Two upright side plates carry an underwater robot's front instruments past a crosswise thruster, whose duct, 112 mm across, sticks out through both. From the thruster's axis (forward, up), the rear cross plate has M5 threads at (-72, -64), (-72, -16) and (-72, 64), and the front one at (74, -62) and (74, 4). One side also carries a sensor clamp with M5 screws at (80, 26) and (80, 42). The other side's clamp has them at (36, 77) and (52, 77), and its foot needs backing from 29 to 59 forward and 69 to 116 up. All are in mm. The clamps' screws reach 7 mm into the plate. Stay between -78 and 100 mm lengthwise. A knock of 600 N upwards, 149 mm forward, is shared by both plates. Twelve a year.

This is a flat plate with a large window, so I laser-cut it from 8 mm 6061-T6, drill the screw holes in a jig and anodise it. The clamps' screws find threads in the plate itself, and 8 mm holds their 7 mm. Every plate gets both sets of clamp holes, so one part serves either side.

The window is 114 mm, 1 mm clear of the duct all round. The lower edge lies 76 mm below the axis, which leaves a strip 19 mm high under the window. The top rises to 116 mm only where a clamp's foot needs backing, and slopes down towards the hull.

The thin strip governs. Each plate takes 300 N, and the strips above and below the window about 150 N each. Bending is at most 150 x 57/481 = 18 MPa. The one inner corner has a 20 mm radius and the outer ones 8 mm.

The part in OpenSCAD (millimetres):

```openscad
// Bow cheek. x points forward and y up; the thruster's axis lies at (486, 286).

$fn = 96;

SIDES = [-1, 1];
CLEAR_5 = 5.5;
END_SEAT = 385;
DUCT_D = 112;
REACH = 66;
BOW_SWAY_Z = 286;
CAN_BOLT = [35, 8];
BOW_SPACER = [23, 70];
BOW_PLATE_T = 12;
BOW_CHEEK_T = 8;
BOW_Z = [210, 372];
BOW_BACK = END_SEAT + BOW_SPACER[0];
BOW_FRONT = 566;
BOW_NOSE = 574;
BOW_SWAY_X = BOW_BACK + BOW_PLATE_T + REACH;
BACK_SCREW_Z = [222, 270, 350];
FRONT_SCREW_Z = [224, 290];
SOUND_AT = [601, 320];
ECHO_AT = [530, 398];
eps = 0.01;

// Rounds an outline's hollow corners for the cutter, and its outer ones for the hand.
module blend(inner, outer) {
    offset(r = outer) offset(delta = -outer)
        offset(r = -inner) offset(delta = inner)
            children();
}

module hole(at, d) {
    translate([at[0], at[1], -BOW_CHEEK_T / 2 - eps])
        cylinder(d = d, h = BOW_CHEEK_T + 2 * eps);
}

SOUND_SCREWS = [for (s = SIDES) SOUND_AT + [-CAN_BOLT[0], s * CAN_BOLT[1]]];
ECHO_SCREWS = [for (s = SIDES) ECHO_AT + [s * CAN_BOLT[1], -CAN_BOLT[0]]];
CHEEK_SCREWS = concat(
    [for (z = BACK_SCREW_Z) [BOW_BACK + BOW_PLATE_T / 2, z]],
    [for (z = FRONT_SCREW_Z) [BOW_FRONT - BOW_PLATE_T / 2, z]]
);

low = BOW_Z[0];
high = BOW_Z[1];

module cheek() {
    difference() {
        linear_extrude(height = BOW_CHEEK_T, center = true)
            blend(20, 8)
                polygon([
                    [BOW_BACK + 0.2, low],
                    [BOW_NOSE, low],
                    [BOW_NOSE, high + 10],
                    [BOW_NOSE - 24, high + 30],
                    [BOW_SWAY_X + 24, high + 30],
                    [BOW_SWAY_X - 10, high],
                    [BOW_BACK + 0.2, high - 10]
                ]);
        hole([BOW_SWAY_X, BOW_SWAY_Z], DUCT_D + 2, $fn = 192);
        for (p = CHEEK_SCREWS)
            hole(p, CLEAR_5);
        for (p = concat(SOUND_SCREWS, ECHO_SCREWS))
            hole(p, 5);
    }
}

cheek();
```
